This is the outer end plate of a small gear pump that runs submerged, in either direction, at 1,725 rpm and up to 78 bar.

The datum is the drive shaft's axis, on the gear side. The idler is 22.5 mm below it. The gears have 18 teeth, module 1.25, 20 degrees, 25 mm outside and 8.96 mm wide, in a 9 mm ring. Both 10 mm shafts need a bush here, 12 mm outside and 12 long. The drive shaft runs on through your plate to the motor. The pump's two ports are 17.5 mm to each side, 11.25 below the datum. Whichever one is sucking must draw oil through your plate past a 7 mm ball; a 5 mm slot in the ring stops the ball getting out. A 0.8 mm screen covers the outer face. Everything sits in a 92 mm bore centred on the drive shaft. 300 a year.

The gears' sides run against this plate with 0.04 mm of total play, so it must be flat and wear well. Cast iron does both. It is milled, then ground on both faces to 18 mm.

- **Outline:** 54 x 62 mm with 16 mm lower corners. Its farthest point is 43.3 mm from the axis, inside the 46 mm radius.
- **Suction valves:** each ball has an 8.5 mm pocket, 7 mm deep, over a 4.5 mm hole whose rim is the seat. The ball lifts 1.9 mm before the slot stops it. A 13 mm recess outside lets the screen feed the hole from a wider area.
- **Trapped oil:** grooves 3 mm wide and 1 mm deep relieve the mesh from both sides. They stop 3.5 mm apart, so they never join the ports.
- **Holding:** even 78 bar over the gears' whole 970 mm² is 7.6 kN, or 1.9 kN on each of four M6 screws. Two 5 mm dowels keep the plates in line.

The model, in build123d:

```python
"""Pump cover. The origin is on the drive shaft's axis at the outer face; the gears run on the face at z = 18, and y is up."""

import math
from collections import namedtuple
from build123d import *

Cut = namedtuple("Cut", "kind d depth pitch", defaults=[0, 0])  # drill, flat, ream, bore, tap, sink or lead
Hole = namedtuple("Hole", "at way cuts")  # the mouth, the way into the metal, the cuts from wide to narrow
UP = (0, 0, 1)
DOWN = (0, 0, -1)
DRILL_POINT, LEAD_ANGLE = 140, 60  # included angles; no hole here uses the second
M6_CLEAR = 6.6


def drill(d, depth):
    return [Cut("drill", d, depth)]


def flat(d, depth):
    return [Cut("flat", d, depth)]


def sink(d):
    return [Cut("sink", d)]


def reamed(d, depth, drilled):
    return [Cut("ream", d, depth), Cut("drill", d - 0.3, drilled)]


def drillings(holes):
    """What the tools take out of each hole; threads are plain, at the major diameter."""
    solids, cones = [], ("sink", "lead")
    for hole in holes:
        corners, z = [], 0 if hole.cuts[0].kind in cones else -1
        for cut, inner in zip(hole.cuts, [c.d for c in hole.cuts[1:]] + [0]):
            angle = {"sink": 90, "lead": LEAD_ANGLE, "drill": DRILL_POINT}.get(cut.kind)
            corners.append((cut.d, z))
            if cut.kind not in cones:
                z = cut.depth
                corners.append((cut.d, z))
            if angle:
                z += (cut.d - inner) / 2 / math.tan(math.radians(angle / 2))
        outline = Face(Wire.make_polygon([(0, 0, corners[0][1])] + [(d / 2, 0, depth) for d, depth in corners] + [(0, 0, z)]))
        solids.append(Solid.revolve(outline, 360, Axis.Z).moved(Location(Plane(hole.at, z_dir=hole.way)) * Rot(Z=37)))
    return solids


MODULE = 1.25
TEETH = 18
PRESSURE_ANGLE = 20
CENTRES = MODULE * TEETH
PUMP_BUSH_OD = 12
COVER_T = 18
PUMP_W, PUMP_TOP, PUMP_BOTTOM, PUMP_TOP_R, PUMP_BOTTOM_R = 54, 21, -41, 6, 16
PORT_Y, PORT_Z = 17.5, -CENTRES / 2
SHAFTS, PORTS = [(0, 0), (0, -CENTRES)], [(PORT_Y, PORT_Z), (-PORT_Y, PORT_Z)]
PUMP_SCREWS, PUMP_DOWELS = [(y, z) for z in (12, -29) for y in (20, -20)], [(21, 1), (-21, 1)]
PUMP_DOWEL_D = 5
TRAP_W, TRAP_DEPTH, TRAP_END = 3, 1, 8  # a groove on each side of the mesh lets out the oil that the teeth trap
TRAP_LAND = round(math.pi * MODULE * math.cos(math.radians(PRESSURE_ANGLE)) ** 2, 1)  # one base pitch on the line of action, measured square to the line of centres, so that the ports are never joined
TRAP_GROOVES = [[(side * y, PORT_Z) for y in ((TRAP_LAND + TRAP_W) / 2, TRAP_END)] for side in (1, -1)]
SUCTION_SEAT = 4.5
SUCTION_POCKET = 7


def stack_holes(thickness):
    """Screw and dowel holes, which go through all three plates of the pump."""
    return [Hole((*p, thickness), DOWN, drill(M6_CLEAR, thickness + 1)) for p in PUMP_SCREWS] + [Hole((*p, thickness), DOWN, sink(PUMP_DOWEL_D + 0.6) + reamed(PUMP_DOWEL_D, thickness + 1, thickness + 2)) for p in PUMP_DOWELS]


def bush_holes(thickness):
    return [Hole((*p, thickness), DOWN, sink(PUMP_BUSH_OD + 0.8) + reamed(PUMP_BUSH_OD, thickness + 1, thickness + 2)) for p in SHAFTS]


COVER_HOLES = stack_holes(COVER_T) + bush_holes(COVER_T) + [Hole((*p, COVER_T), DOWN, flat(8.5, SUCTION_POCKET) + drill(SUCTION_SEAT, COVER_T + 1)) for p in PORTS]
SCREEN_ROOMS = [Hole((*p, 0), UP, flat(13, 2)) for p in PORTS]


def pump_outline():
    with BuildSketch() as outline:
        with Locations((0, (PUMP_TOP + PUMP_BOTTOM) / 2)):
            Rectangle(PUMP_W, PUMP_TOP - PUMP_BOTTOM)
        fillet(outline.vertices().group_by(Axis.Y)[0], PUMP_BOTTOM_R)
        fillet(outline.vertices().group_by(Axis.Y)[-1], PUMP_TOP_R)
    return outline.sketch


def trap_grooves(face):
    with BuildSketch(Plane.XY.offset(face)) as slots:
        for start, end in TRAP_GROOVES:
            SlotCenterPoint(((start[0] + end[0]) / 2, PORT_Z), end, TRAP_W)
    return slots.sketch


with BuildPart() as cover:
    extrude(pump_outline(), amount=COVER_T)
    extrude(trap_grooves(COVER_T), amount=-TRAP_DEPTH, mode=Mode.SUBTRACT)
    add(drillings(COVER_HOLES + SCREEN_ROOMS), mode=Mode.SUBTRACT)

result = cover.part
```
